In a caulking gun this piece carries the thrust, up to 1,500 N, from a hardened plate that bites on it to a disc behind the cartridge's piston. It slides 220 mm and turns in two 8.3 mm guides, one from 2.5 mm ahead of the frame's front face to 11 mm behind it, the other from 37 to 53.5 mm behind. The disc, 1.5 mm thick with a 6.1 mm hole, seats 227.5 mm ahead of that face when fully forward, and a 3 mm thin M6 nut holds it inside a dish 6 mm deep overall, which nothing may overtop. The back end is pulled by hand and hangs the gun from a 30 mm ladder rung; fully forward, it must clear a thumb lever that reaches 81 mm behind the face and 50 mm below the axis. Make 100,000 a year, for damp sites.

The guides call for 8 mm bar. Fully forward, 225 mm stands out of the front guide; as a column clamped there, with a free tip, it holds π² x 210,000 x 201 / (4 x 225²) = 2,060 N. The loose guides clamp it less firmly than that, since the 56 mm of rod between their outer ends flexes too: u tan u = 3 x 225 / 56 gives u = 1.45, and the rod holds 1.45² x 210,000 x 201 / 225² = 1,750 N, still above the 1,500 N needed.

It is drawn C45, quenched and tempered but softer than the plate that bites it, and zinc plated. The front end is turned down to an M6 stud 5.5 mm long. Disc and nut take 4.5 mm of it, and the tip stays 0.5 mm inside the dish. The thrust goes through the shoulder, not the thread: 1,500 / 21 mm² = 71 MPa.

The back end is bent, first gently by 30 degrees and then by 120 degrees at 24.5 mm radius, into a hook 41 mm across inside. It just clears the lever when the rod is fully forward. Its mouth is then almost shut, so the hook must be turned aside or drawn back about 35 mm before the gun can hang.

The part in FreeCAD (millimetres):

```python
"""Rod. x runs backward from the frame's front face, z up from the rod's axis; the rod is drawn 4.5 mm back from fully forward."""

import math

import FreeCAD as App
import Part
from FreeCAD import Vector

ROD_D, ROD_CHAMFER = 8, 0.5
ROD_SHOULDER_X = -223
STUD_D = 6
STUD_L = 5.5
HOOK_X, HOOK_BENDS, HOOK_END = 74, [(42, 30), (24.5, 120)], 13.5  # each bend: radius, angle


def polar(length, angle):
    direction = math.radians(angle)
    return Vector(length * math.cos(direction), 0, length * math.sin(direction))


shoulder = Vector(ROD_SHOULDER_X, 0, 0)
point = Vector(HOOK_X, 0, 0)
path = [Part.LineSegment(shoulder, point).toShape()]
heading = 0
for radius, angle in HOOK_BENDS:
    chord = 2 * radius * math.sin(math.radians(angle / 2))
    half_chord = 2 * radius * math.sin(math.radians(angle / 4))
    middle = point + polar(half_chord, heading - angle / 4)
    end = point + polar(chord, heading - angle / 2)
    path.append(Part.Arc(point, middle, end).toShape())
    point = end
    heading -= angle
path.append(Part.LineSegment(point, point + polar(HOOK_END, heading)).toShape())

stud = Part.makeCylinder(
    STUD_D / 2, STUD_L, shoulder - Vector(STUD_L, 0, 0), Vector(1, 0, 0)
)
profile = Part.Wire(Part.makeCircle(ROD_D / 2, shoulder, Vector(1, 0, 0)))
rod = Part.Wire(path).makePipeShell([profile], True, False)
rod = rod.fuse(stud).removeSplitter()

flats = [f for f in rod.Faces if isinstance(f.Surface, Part.Plane)]
flats.sort(key=lambda f: f.CenterOfMass.x)
rod = rod.makeChamfer(ROD_CHAMFER, flats[0].Edges + flats[-1].Edges)

result = rod
Part.show(result)
```
